For a small robot's right hand, 50 a year, we need moving fingers that close on a fixed thumb and hold 30 g rods and blocks 10 to 20 mm across. The knuckle axis at mid-hand is the datum (x rearward, y outward, z up): a micro servo's horn sits on the axis with its face at y −16.9, having two arms, 14 x 5 x 1.6 mm overall, a 7 mm hub toward the palm and a central M2 screw, and a 2 mm pin turns in the palm's outer face at y 15.6. The palm's nose is round, 13.8 mm in radius about the axis, the hand is 37 mm wide, and the thumb's rubber pad, 17 mm wide about mid-hand, lies at z −13 from x −26 to −14; the fingers open 70° and the servo stalls at 0.16 N m.

One servo drives everything, so three fingers on a common bridge make one piece. Sintered PA12 gives it, with its hidden pocket, in one go. Each finger is 10.7 mm wide with 2.5 mm gaps, and hooks down to z −13, where the middle one meets the pad in full and the outer two only lap its edges by 0.7 mm. The bridge passes the palm's nose with about 0.6 mm to spare.

At stall the tips press with 0.16 / 0.024 = 6.7 N, and a third of that is still seven times the load's weight.

Two cheeks carry the piece. The inner one is 3.2 mm thick, half of it a pocket for the horn. The pocket is open at the rear, so the fingers slide on from the front, one arm of the horn keys into the closed end, and the M2 screw holds them.

The outer cheek is 2.5 mm thick and runs 0.4 mm from the palm. Its 2.15 mm hole takes the pin, which is bonded in after the fingers are in place.

CAD program (build123d, mm):

```python
"""Right fingers."""

import math
from build123d import *

X = Vector(1, 0, 0)
Y = Vector(0, 1, 0)
M2_CLEAR = 2.3
PLAY, HORN_PLAY = 0.3, 0.2  # on the diameter of the horn's hub; on the length and width of its arms
LEAD_IN = 0.3  # chamfer at the mouth of the pin's hole
ARM_LENGTH, ARM_WIDTH, ARM_THICK, MICRO_HUB = 14.0, 5.0, 1.6, 7.0  # SG90 horn; its arms are trimmed
PAD = 1.0
HAND_HALF = 18.5
KNUCKLE_R = 8.0
THUMB_TOP = -14.0
GRIP_HORN = HAND_HALF - ARM_THICK
PIN_CHEEK, FINGER_GAP = 2.5, 2.5  # the three fingers are one piece
PIN_D = 2.0
PIN_BOND = 0.15


class Outline(BaseSketchObject):
    """A polygon through corners (u, v), rounded where they are (u, v, radius)."""

    def __init__(self, *corners, mode=Mode.ADD):
        points, turns = [Vector(c[0], c[1]) for c in corners], []
        for k, (point, corner) in enumerate(zip(points, corners)):
            back, on = (points[k - 1] - point).normalized(), (points[(k + 1) % len(points)] - point).normalized()
            radius, half = (corner[2] if len(corner) > 2 else 0), math.acos(back.dot(on)) / 2
            land = radius / math.tan(half)
            turns.append((point + back * land, point + (back + on).normalized() * (radius / math.sin(half) - radius), point + on * land))
        super().__init__(face_through(turns), mode=mode)


class Belt(BaseSketchObject):
    """The outline that a belt takes anticlockwise round circles (u, v, radius); a negative radius is a hollow."""

    def __init__(self, *circles, mode=Mode.ADD):
        centres = [Vector(u, v) for u, v, _ in circles]
        normals, turns = [], []
        for k, (_, _, radius) in enumerate(circles):
            span = centres[(k + 1) % len(circles)] - centres[k]
            lean = math.degrees(math.acos((radius - circles[(k + 1) % len(circles)][2]) / span.length))
            normals.append(span.normalized().rotate(Axis.Z, -lean))
        for k, (_, _, radius) in enumerate(circles):
            start, end = (math.degrees(math.atan2(n.Y, n.X)) for n in (normals[k - 1], normals[k]))
            wrap = (end - start) % 360 - (360 if radius < 0 else 0)
            turns.append(tuple(centres[k] + X.rotate(Axis.Z, start + wrap * share) * radius for share in (0, 0.5, 1)))
        super().__init__(face_through(turns), mode=mode)


def face_through(turns):
    """A face from its turns (start, middle, end), joined by straight lines."""
    edges = []
    for (start, middle, end), following in zip(turns, turns[1:] + turns[:1]):
        if (end - start).length > 1e-6:
            edges.append(Edge.make_three_point_arc(start, middle, end))
        if (following[0] - end).length > 1e-6:
            edges.append(Edge.make_line(end, following[0]))
    face = Face(Wire(edges))
    return face if face.normal_at().Z > 0 else -face


class Rod(BasePartObject):
    """A cylinder of this diameter from a point along a direction."""

    def __init__(self, at, way, diameter, length, mode=Mode.ADD):
        super().__init__(Solid.make_cylinder(diameter / 2, length, Plane(at, z_dir=way)), mode=mode)


def at_y(y):
    """The plane (x, z) at y; its normal is -y."""
    return Plane.XZ.offset(-y)


def lead_ins(points, way, diameter, size=LEAD_IN):
    """Chamfers the mouths of bores in the part at hand; way points out of them."""
    with Locations(*(Plane(point, z_dir=way) for point in points)):
        Cone(diameter / 2 - size, diameter / 2 + size, 2 * size, align=(Align.CENTER, Align.CENTER, Align.MAX), mode=Mode.SUBTRACT)


def make_left_fingers():
    """Three fingers on one bridge between two cheeks, shut on the thumb's pad; they hold rods and blocks up to 24 across. The origin is on the knuckle axis; the horn is toward +y."""
    width, tip = (2 * HAND_HALF - 2 * FINGER_GAP) / 3, THUMB_TOP + PAD
    bridge = [(-14.3, 2), (-18, 2, 2), (-19.5, -1), (-18, -3), (-14.6, -3)]
    finger = [(-14.3, 2), (-20, 2, 4), (-26, -5, 4), (-25.5, tip, 1), (-22, tip, 0.6), (-22, -6.5, 3), (-19.5, -3, 2), (-14.6, -3)]
    with BuildPart() as fingers:
        with BuildSketch(Plane.XZ):
            Outline(*bridge)
        extrude(amount=HAND_HALF, both=True)
        with BuildSketch(*(at_y(HAND_HALF - k * (width + FINGER_GAP)) for k in range(3))):
            Outline(*finger)
        extrude(amount=width)
        for face, thick in ((HAND_HALF, 2 * ARM_THICK), (PIN_CHEEK - HAND_HALF, PIN_CHEEK)):
            with BuildSketch(at_y(face)):
                Belt((0, 0, KNUCKLE_R), (-16, -0.5, 2.5))
            extrude(amount=thick)
        with BuildSketch(at_y(GRIP_HORN)):  # slides onto the horn from in front: the hub runs in the wide part, and one arm keys into the narrow end
            with Locations((KNUCKLE_R / 2, 0)):
                SlotOverall(ARM_LENGTH + HORN_PLAY + KNUCKLE_R, ARM_WIDTH + HORN_PLAY)
                SlotCenterToCenter(KNUCKLE_R, MICRO_HUB + PLAY)
        extrude(amount=ARM_THICK, mode=Mode.SUBTRACT)
        Rod((0, GRIP_HORN, 0), Y, M2_CLEAR, ARM_THICK, Mode.SUBTRACT)
        Rod((0, -HAND_HALF, 0), Y, PIN_D + PIN_BOND, PIN_CHEEK, Mode.SUBTRACT)
        lead_ins([-Y * HAND_HALF], -Y, PIN_D + PIN_BOND)
    return fingers.part


with BuildPart() as fingers:
    add(mirror(make_left_fingers(), Plane.XZ, mode=Mode.PRIVATE))

result = fingers.part
```
